- Needed: 50,000 a year of the springy contact between a blanking panel's top and the steel roof of its bay.
- Datum: the panel's top surface, on the centre line of its slots; x across the bay, y along it, z up (mm).
- Top: bare galvanised sheet, 1.0 thick, with 14 pairs of slots at 14.25 pitch in x. Each slot is 5.5 long in x and 2 wide, centred at y = ±4.6. Below it 10 mm is free.
- Roof: flat, z = 1.0 to 1.4, sliding along y as the panel goes in and out.
- Contact over at least 80% of a 204.6 bay, with no more than 10 between contacts.
- Total force on the roof no more than 40 N, so that the panel still slides by hand.
- The part goes on from above, with no access from below, and must bond electrically.
- 50 swaps in ten years, indoors.

The roof moves by 0.4, so the spring needs several times that height. I bend 0.05 strip of 301 stainless into an arch 1.9 high; the roof then presses it by 26 to 47%. I estimate 18 to 35 N in all, to be tested with the 50 swaps.

Slits of 0.45 part the arch into 40 fingers at 4.75 pitch, joined along both edges. They span 189.6 and, without the slits, touch 84% of the bay's width. Because the arch slopes both ways along y, the roof rides up it going in and coming out.

Every third finger carries a hook on each side, 4.3 wide in its 5.5 slot. The hook runs 5 down to a narrow nose that finds the slot, then turns back up as a barb. The barb's 26 degree slope is the lead-in. Its tip springs out 1.6 under the sheet with 0.15 of room, so pressing from above is enough.

A fine progressive die makes it, with overbend for springback.

The model, in FreeCAD:

```python
"""Finger strip."""

from math import copysign, cos, radians, tan

import FreeCAD as App
import Part
from FreeCAD import Vector

T = 1.0  # sheet
FINGERS, FINGER_PITCH, HOOK_EVERY, SLIT = 40, 4.75, 3, 0.45
STRIP_T = 0.05
ARCH_HALF = 3.6
SLIT_HALF = 3.1
ARCH_SLOPE = 33
CROWN_R = 2.5
HOOK_HALF, HOOK_TIP, HOOK_R = 3.75, 2, 0.25  # the barbs stay under the top when the arch is half flattened
NOSE_HALF, NOSE_W, NOSE_DEEP, BARB_ROOM = 4.5, 0.6, 5, 0.15  # each hook's nose finds its slot, and the barb rises from it as a lead-in
HOOKS, HOOK_PITCH, HOOK_W = FINGERS // HOOK_EVERY + 1, HOOK_EVERY * FINGER_PITCH, FINGER_PITCH - SLIT
STRIP_L = FINGERS * FINGER_PITCH - SLIT
BARB = [(NOSE_HALF, -NOSE_DEEP), (NOSE_HALF - NOSE_W, -NOSE_DEEP), (HOOK_TIP, -T - BARB_ROOM)]


def bent(points, t, r):
    """Section of a sheet t thick along its middle line, with inside radius r."""
    corners = [Vector(0, y, z) for y, z in points]
    along = [(b - a).normalize() for a, b in zip(corners, corners[1:])]
    across = [Vector(0, -d.z, d.y) for d in along]
    bend = r + t / 2

    def side(h):
        """Ends and bend points of the face at h from the middle line."""
        face = [corners[0] + across[0] * h]
        for i, corner in enumerate(corners[1:-1]):
            turn = copysign(1, along[i].cross(along[i + 1]).x)
            first, last = across[i] * -turn, across[i + 1] * -turn
            middle = (along[i] - along[i + 1]).normalize()
            center = corner - middle * (bend / middle.dot(first))
            face += [center + u * (bend - turn * h) for u in (first, middle, last)]
        face.append(corners[-1] + across[-1] * h)
        return face

    left, right = side(t / 2), side(-t / 2)[::-1]
    edges = []
    end = right[-1]
    for face in (left, right):
        edges.append(Part.LineSegment(end, face[0]).toShape())
        for i in range(1, len(face) - 1, 3):
            edges.append(Part.LineSegment(face[i - 1], face[i]).toShape())
            edges.append(Part.Arc(face[i], face[i + 1], face[i + 2]).toShape())
        edges.append(Part.LineSegment(face[-2], face[-1]).toShape())
        end = face[-1]
    return Part.Face(Part.Wire(edges))


mid, slope = STRIP_T / 2, tan(radians(ARCH_SLOPE))
apex = ARCH_HALF * slope + mid * cos(radians(ARCH_SLOPE))
hook = [(SLIT_HALF, apex - SLIT_HALF * slope), (HOOK_HALF, apex - HOOK_HALF * slope), *BARB]

arch = [(-ARCH_HALF, apex - ARCH_HALF * slope), (0, apex), (ARCH_HALF, apex - ARCH_HALF * slope)]
strip = bent(arch, STRIP_T, CROWN_R).extrude(Vector(STRIP_L, 0, 0)).translated(Vector(-STRIP_L / 2, 0, 0))

barbs = []
for s in (-1, 1):
    barb = bent([(s * y, z) for y, z in hook], STRIP_T, HOOK_R).extrude(Vector(HOOK_W, 0, 0))
    for i in range(HOOKS):
        x = (i - (HOOKS - 1) / 2) * HOOK_PITCH
        barbs.append(barb.translated(Vector(x - HOOK_W / 2, 0, 0)))
strip = strip.multiFuse(barbs).removeSplitter()

slits = []
for i in range(FINGERS - 1):
    x = (i - (FINGERS - 2) / 2) * FINGER_PITCH
    slits.append(Part.makeBox(SLIT, 2 * SLIT_HALF, apex + T, Vector(x - SLIT / 2, -SLIT_HALF, 0)))
strip = strip.cut(slits).removeSplitter()

result = strip
Part.show(result)
```
